A spraying drone's pump rides on a round cross rail between its legs. Design its support. x runs along the rail from the middle, y across it, and z up from the top of the rail's clamps.

- Two clamps, at x 55 and 160, each with 4.5 mm holes at y ±13.
- Pump: 0.51 kg, with 4.5 mm feet holes at x 80 and 130, y ±33.
- The pump's cable connector must be held at x 135, about 116 mm up and some 50 mm to the +y side, by one M3 thread in its back.
- Hoses leave the pump sideways at x 170 and need 10 mm each way along x.
- A rail fitting begins at x 206, and the tank's floor is 160 mm up.
- Loads: three times gravity, pump vibration, and a 30 N knock on the connector.
- Wet with pesticide; 200 a year.

Pump and connector can share one piece of sheet, so I laser-cut a tray from 2.28 mm 5052-H32 and bend a post up from its edge. This alloy bends well and resists corrosion, and 200 a year need no press tool.

The tray runs from x 35 to 185 and is 84 mm wide, enough to surround the clamp and pump holes, all 4.5 mm for M4. A 70 × 36 mm window between them saves mass; the pump weighs only 15 N at three times gravity.

The post decides the thickness. It is 36 mm wide and 125 mm high, with a 3.4 mm hole for the connector at 116 mm. A 30 N knock there gives about 3.4 N m at the bend: 3,400 / 31 = 110 MPa, against a yield near 190. It ends 35 mm below the tank and stops at x 153, clear of the hoses.

CAD program (CadQuery, mm):

```python
"""Pump tray."""

import math

import cadquery as cq

M3_CLEAR = 3.4
M4_CLEAR = 4.5
SHEET_T = 2.28
BEND_R = 2.5
SADDLE_BOLT = 13
TRAY_FROM, TRAY_TO, TRAY_W, TRAY_R, TRAY_SADDLES = 35, 185, 84, 6, (55, 160)
POST_X, POST_W, POST_H = 135, 36, 125
TRAY_WINDOW_X, TRAY_WINDOW = 105, (70, 36)
PUMP_FEET = [(x, y) for x in (80, 130) for y in (33, -33)]


def wall_sketch(height, thickness, radius):
    """A wall bent up from the edge of a sheet that lies on y = 0 and ends at x = 0."""
    outer = radius + thickness
    s = math.sqrt(0.5)
    return (
        cq.Sketch()
        .arc((0, 0), (outer * s, outer - outer * s), (outer, outer))
        .segment((outer, outer), (outer, height))
        .segment((outer, height), (radius, height))
        .segment((radius, height), (radius, outer))
        .arc((radius, outer), (radius * s, outer - radius * s), (0, thickness))
        .segment((0, thickness), (0, 0))
        .assemble()
    )


TRAY_BOLTS = [(x, y) for x in TRAY_SADDLES for y in (SADDLE_BOLT, -SADDLE_BOLT)]
POST_SCREW_Z = POST_H - 9
POST_Y = TRAY_W / 2 + 3

window = (
    cq.Workplane("XY", origin=(TRAY_WINDOW_X, 0, 0))
    .box(*TRAY_WINDOW, 4 * SHEET_T)
    .edges("|Z")
    .fillet(TRAY_R)
)
bolt_holes = (
    cq.Workplane("XY")
    .pushPoints(TRAY_BOLTS + PUMP_FEET)
    .circle(M4_CLEAR / 2)
    .extrude(2 * SHEET_T, both=True)
)
# post for the pump's plug
post = (
    cq.Workplane("YZ", origin=(POST_X, POST_Y, 0))
    .placeSketch(wall_sketch(POST_H, SHEET_T, BEND_R))
    .extrude(POST_W / 2, both=True)
)
post_screw = (
    cq.Workplane("XZ", origin=(POST_X, 0, POST_SCREW_Z))
    .circle(M3_CLEAR / 2)
    .extrude(-2 * POST_Y)
)

tray = (
    cq.Workplane("XY", origin=(TRAY_FROM, 0, 0))
    .box(TRAY_TO - TRAY_FROM, TRAY_W, SHEET_T, centered=(False, True, False))
    .edges("|Z")
    .fillet(TRAY_R)
    .union(
        cq.Workplane("XY", origin=(POST_X, 0, 0))
        .box(POST_W, POST_Y, SHEET_T, centered=(True, False, False))
    )
    .cut(window)
    .cut(bolt_holes)
    .union(post)
    .cut(post_screw)
)

result = tray
```
